We need the floor of a small servo case, 200,000 a year. It shuts the electronics in and takes the heads of the case screws. Heights are from the seam with the case above; y runs from the case's middle toward the lead.

The case above is 20.2 by 40.5 mm outside and 17.8 mm wide inside. Four 2 mm screws at x ±7.8, y ±17.9 have heads 3.2 mm across and 1.3 mm high, which must bear 4.3 mm below the seam and stay reachable from below.

A motor 17 mm across at y -10.3 ends 2.8 mm below the seam. Its rear boss, 4.7 mm across, goes to 4.0 mm and its tags, at x ±5.5, to 4.8 mm. It is glued, but must not drop if the glue lets go.

A circuit board, 17.4 mm wide, rests against ledges on both side walls, at y 3.5 and 14, with its underside 2.6 mm above the seam, between y -0.3 and 18.7; nothing yet holds it up. A rubber grommet with a 6 mm wide neck leaves at the lead end and needs 3.2 mm of height below the seam. Expect dust and knocks.

Besides closing the case, the cover has to trap the board and back up the motor, so those features are moulded in. PA6-GF30 with 1.2 mm walls suits the clamping screws and the knocks.

It is 6.6 mm deep, which leaves 0.6 mm under the motor's tags. Four posts rise 2.35 mm above the seam. They stop 0.25 mm short of the board, so the screws close the seam rather than bend the board. Their outer faces stand 0.05 mm inside the case walls and locate the cover sideways as well.

A ring round the motor's rear boss ends 0.3 mm below the can, which is all the motor can drop. The end wall is hollowed slightly to clear the can.

The screw heads sit in corner recesses open to the outside, 2.3 mm deep, with 2.2 mm holes. The bottom edges have a 3.2 mm radius against knocks. The grommet's notch is 6 mm wide, open at the seam and 3.2 mm deep, so the cover slides over the rubber as it closes.

The part in CadQuery (millimetres):

```python
"""Bottom cover. Heights run up from its underside at z = 0; the seam lies at LOW_SEAM_Z."""

import math
import cadquery as cq

CASE_W = 20.2
WALL = 1.2
DRAFT, STEEP_DRAFT = 0.6, 3  # degrees: on tall walls, on low steps
CORNER_R = 0.4
LEAD_IN = 0.3  # between the ring and the motor's rear boss
LOW_SEAM_Z = 6.6
SCREW_X, SCREW_Y = 7.8, 17.9
SCREW_HOLE_D = 2.2
SCREW_TUBE_R = 2.25
CLEAR = 0.3  # between fixed pieces that must not bear on each other
# Module and tooth count; the gears are listed only because their centre distances place the motor
MOTOR_PINION = (0.3, 10)
WHEEL_1 = (0.3, 53)
PINION_3 = (0.4, 13)
OUTPUT_WHEEL = (0.4, 42)


def centres(pinion, wheel):
    return pinion[0] * (pinion[1] + wheel[1]) / 2


OUTPUT_Y = 10.15
CENTRE_Y = OUTPUT_Y - centres(PINION_3, OUTPUT_WHEEL)
MOTOR_Y = CENTRE_Y - centres(MOTOR_PINION, WHEEL_1)
DECK_Z = 24.8
MOTOR_D = 17
MOTOR_L = 18
MOTOR_Z = DECK_Z - 3  # the front face
MOTOR_BOSS_D = 4.7
COVER_W, COVER_L, COVER_R = 20, 40.3, 3.2
RECESS_R, RECESS_Z = 2, 2.3
BOARD_Z = 9.2
BOARD_PLAY = 0.25
LEDGE_YS = (3.5, 14)
LEDGE_X = 7.9
POST_PLAY = 0.05
POST_YS = (LEDGE_YS[0], 13.1)  # the second pair stands clear of the cover's screw bosses
GROMMET_NECK_W = 6
GROMMET_NECK_Z = 3.4


def lean(height, draft=DRAFT):
    """How far a drafted wall moves over that height."""
    return height * math.tan(math.radians(draft))


def level(z, y=0):
    return cq.Workplane("XY", origin=(0, y, z))


def corner_cones(bottom_r, top_r, height, z=0):
    """Upright cones at the four case screws."""
    cone = cq.Solid.makeCone(bottom_r, top_r, height)
    return level(z).rarray(2 * SCREW_X, 2 * SCREW_Y, 2, 2).eachpoint(lambda loc: cone.moved(loc), True)


post_w = CASE_W / 2 - WALL - POST_PLAY - LEDGE_X
cover = (
    level(LOW_SEAM_Z)
    .rect(COVER_W, COVER_L)
    .extrude(-LOW_SEAM_Z, taper=DRAFT)
    .faces("<Z")
    .edges()
    .fillet(COVER_R)
)
cover = (
    cover.edges()
    .filter(lambda e: abs(e.Center().x) > SCREW_X and abs(e.Center().y) > SCREW_Y)
    .fillet(CORNER_R)
)

room = (
    level(LOW_SEAM_Z)
    .rect(COVER_W - 2 * WALL, COVER_L - 2 * WALL)
    .extrude(WALL - LOW_SEAM_Z, taper=DRAFT)
    .faces("<Z")
    .edges()
    .fillet(COVER_R - WALL)
)
# the end wall gives way to the motor
motor_depth = LOW_SEAM_Z - (MOTOR_Z - MOTOR_L - CLEAR)
motor_room = (
    level(LOW_SEAM_Z, MOTOR_Y)
    .circle(MOTOR_D / 2 + CLEAR)
    .extrude(-motor_depth, taper=DRAFT)
    .intersect(level(LOW_SEAM_Z).rect(SCREW_X, COVER_L).extrude(-motor_depth, taper=DRAFT))
)
room = (
    room.union(motor_room)
    .cut(corner_cones(SCREW_TUBE_R, SCREW_TUBE_R - lean(LOW_SEAM_Z, STEEP_DRAFT) / 2, LOW_SEAM_Z))
    .cut(corner_cones(RECESS_R + WALL, RECESS_R + WALL - lean(RECESS_Z + WALL, STEEP_DRAFT), RECESS_Z + WALL))
)
cover = cover.cut(room)

# Open corner recesses for the screw heads
recesses = (
    level(RECESS_Z)
    .rarray(2 * (SCREW_X + RECESS_R), 2 * (SCREW_Y + RECESS_R), 2, 2)
    .rect(2 * RECESS_R, 2 * RECESS_R)
    .offset2D(RECESS_R)
    .extrude(-RECESS_Z, taper=-STEEP_DRAFT)
)
cover = cover.cut(recesses).cut(
    corner_cones(
        SCREW_HOLE_D / 2,
        SCREW_HOLE_D / 2 + lean(LOW_SEAM_Z - RECESS_Z),
        LOW_SEAM_Z - RECESS_Z,
        RECESS_Z,
    )
)

# Posts that locate the cover in the middle case and trap the board under its ledges
posts = (
    level(WALL)
    .pushPoints([(side * (LEDGE_X + post_w / 2), y) for side in (-1, 1) for y in POST_YS])
    .rect(post_w + 2 * lean(LOW_SEAM_Z - WALL), WALL)
    .extrude(BOARD_Z - BOARD_PLAY - WALL, taper=DRAFT)
)
cover = cover.union(posts)

# Ring behind the motor, and the grommet's notch
ring_h, ring_r = MOTOR_Z - MOTOR_L - CLEAR - WALL, MOTOR_BOSS_D / 2 + LEAD_IN
ring = (
    cq.Workplane("XZ", origin=(0, MOTOR_Y, 0))
    .polyline(
        [
            (ring_r, WALL),
            (ring_r + WALL, WALL),
            (ring_r + WALL - lean(ring_h, STEEP_DRAFT), WALL + ring_h),
            (ring_r + lean(ring_h, STEEP_DRAFT), WALL + ring_h),
        ]
    )
    .close()
    .revolve(360, (0, 0, 0), (0, 1, 0))
)
notch = (
    level(LOW_SEAM_Z, COVER_L / 2)
    .rect(GROMMET_NECK_W + 2 * lean(LOW_SEAM_Z - GROMMET_NECK_Z), 4 * WALL)
    .extrude(GROMMET_NECK_Z - LOW_SEAM_Z, taper=DRAFT)
)

result = cover.union(ring).cut(notch)
```
